Under the coils of our transformer, an insulated lead 6 mm thick links one high-voltage coil to the next. It needs a rest halfway, so that it neither sags onto the steel clamp below nor touches the coils.

Take the axis of the upright tie rod between the two coils, and the clamp's upper face, as datums:
- The rod wears a paper sleeve, 19 across.
- The clamp's face is flat from 20 inside the axis to 19.5 outside it, where it ends.
- The lead runs level, along the clamp, 50 outside the axis. It will be taped down.
- The coils' lower ends are 50 up.

Keep 30 mm between the lead and any earthed steel; rod and clamp are both earthed. The lead is light, and even a fault puts only 0.5 kA through it. Everything is in oil at up to 100 °C. Make 800 a year.

This is a bracket that must insulate, carry next to nothing and reach past the edge of the clamp. Densified wood does that in hot oil. A block sawn from strip with one drilled hole is enough.

The block is 90 long, 40 wide and 32 high. Its 19.5 hole drops over the rod's sleeve, which locates it, and leaves 10 mm of wood at both sides and at the inner end. That end stops 20 from the axis, where the clamp's flat face begins, so the block has a flat seat. Its weight is centred 27 outside the axis, though, beyond the clamp's edge at 19.5: loose, it would tip until the hole jammed on the sleeve. So it is glued to the clamp, with an epoxy that stands hot oil.

Outward it reaches 70. The lead crosses at 50, which leaves 17 mm of wood beyond it for the tape.

With 32 mm of height, the lead's surface is 43 mm from the clamp's edge and more than 40 from the rod. Its top is then at 38, and 12 mm of oil remain below the coils. A taller block would eat into that gap.

CAD program (FreeCAD, mm):

```python
"""Lead support. Lies on the bottom clamp, round a tie rod's sleeve; a star link is taped to its outer end."""

import FreeCAD as App
import Part
from FreeCAD import Vector

TIE_SLEEVE_D = 19
SUPPORT_L, SUPPORT_W, SUPPORT_H, SUPPORT_HOLE = 90, 40, 32, TIE_SLEEVE_D + 0.5

block = Part.makeBox(SUPPORT_L, SUPPORT_W, SUPPORT_H, Vector(SUPPORT_W / 2 - SUPPORT_L, -SUPPORT_W / 2, 0))
hole = Part.makeCylinder(SUPPORT_HOLE / 2, SUPPORT_H + 2, Vector(0, 0, -1))

result = block.cut(hole)
Part.show(result)
```
